On a hose-fed cleaning drone, this pipe takes water from a hose inlet below to a valve above and ahead of it. Two stainless welding sockets, each of 14.2 mm bore and 10 mm deep, receive it. The lower one faces straight up, and the centre of its floor is the datum; the other's floor lies 65 mm forward and 98 mm up, on an axis that rises 3° toward the front. Pressure reaches 206 bar at 12 litres a minute. A separate grip carries the hose's weight and pull. It must stand water and detergent; 300 pieces a year.

An elbow fitting would add two more joints that can leak at 206 bar. One bend in a seamless tube avoids them. I use 304 stainless, 14 mm across with a 1.5 mm wall, because it welds into the sockets and resists the detergent. At full pressure the wall sees 87 MPa.

The two axes meet at 87°, since the upper one slopes by 3°. The bend's radius is 35 mm at the centreline, 2.5 times the diameter. It uses 33 mm of each leg and leaves straight ends of about 30 and 60 mm. Both are longer than the 10 mm sockets, so the welds lie on round, undistorted tube. A tube that touched both socket floors would leave no room for the welds to shrink or for error in the bend. Each end therefore stops 1.5 mm short of its floor; 8.5 mm of it still sits in each socket.

The 11 mm bore keeps the water at about 2 m/s, too slow to lose much pressure. Tube and welded ends are passivated together.

The model, in FreeCAD:

```python
"""Feed tube. The centre of the lower socket's floor is at (70, 0, 254); -x is forward and +z is up."""

import math
import FreeCAD as App
import Part
from FreeCAD import Vector


def tan(angle):
    return math.tan(math.radians(angle))


RACK_Z = 230
RACK_H = 20
RACK_TOP = RACK_Z + RACK_H / 2
LANCE_Z = 352
LANCE_PITCH = 3
LANCE_D = 14
LANCE_WALL = 1.5
SEAL_T = 2.03
VALVE_S = -30
VALVE_L = 50
END_HEX = 8
WELD_GAP = 1.5  # each end stops this far short of its socket's floor, so that the weld can shrink
INLET_X, FEED_BEND = 70, 35
ANCHOR_T = 6


def disc(centre, normal, r):
    return Part.Face(Part.Wire(Part.makeCircle(r, centre, normal)))


def bent(path, radius, d, wall=0):
    """Tube or rod along a path with a rounded corner."""
    start, corner, end = path
    u = (corner - start).normalize()
    v = (end - corner).normalize()
    axis = u.cross(v).normalize()
    angle = math.degrees(u.getAngle(v))
    setback = radius * tan(angle / 2)
    bend_start = corner - u * setback
    bend_end = corner + v * setback
    centre = bend_start + axis.cross(u) * radius

    def section(point, normal):
        face = disc(point, normal, d / 2)
        if wall:
            face = face.cut(disc(point, normal, d / 2 - wall)).Faces[0]
        return face

    first = section(start, u).extrude(bend_start - start)
    bend = section(bend_start, u).revolve(centre, axis, angle)
    last = section(bend_end, v).extrude(end - bend_end)
    return first.multiFuse([bend, last]).removeSplitter()


LANCE = App.Placement(Vector(0, 0, LANCE_Z), App.Rotation(Vector(0, 1, 0), LANCE_PITCH))
FEED_FRONT = VALVE_S + VALVE_L / 2 + SEAL_T
ANCHOR_TOP = RACK_TOP + ANCHOR_T
FEED_PATH = [
    LANCE.multVec(Vector(FEED_FRONT + END_HEX + WELD_GAP, 0, 0)),
    Vector(INLET_X, 0, LANCE_Z - INLET_X * tan(LANCE_PITCH)),
    Vector(INLET_X, 0, ANCHOR_TOP + END_HEX + WELD_GAP),
]

tube = bent(FEED_PATH, FEED_BEND, LANCE_D, LANCE_WALL)

result = tube
Part.show(result)
```
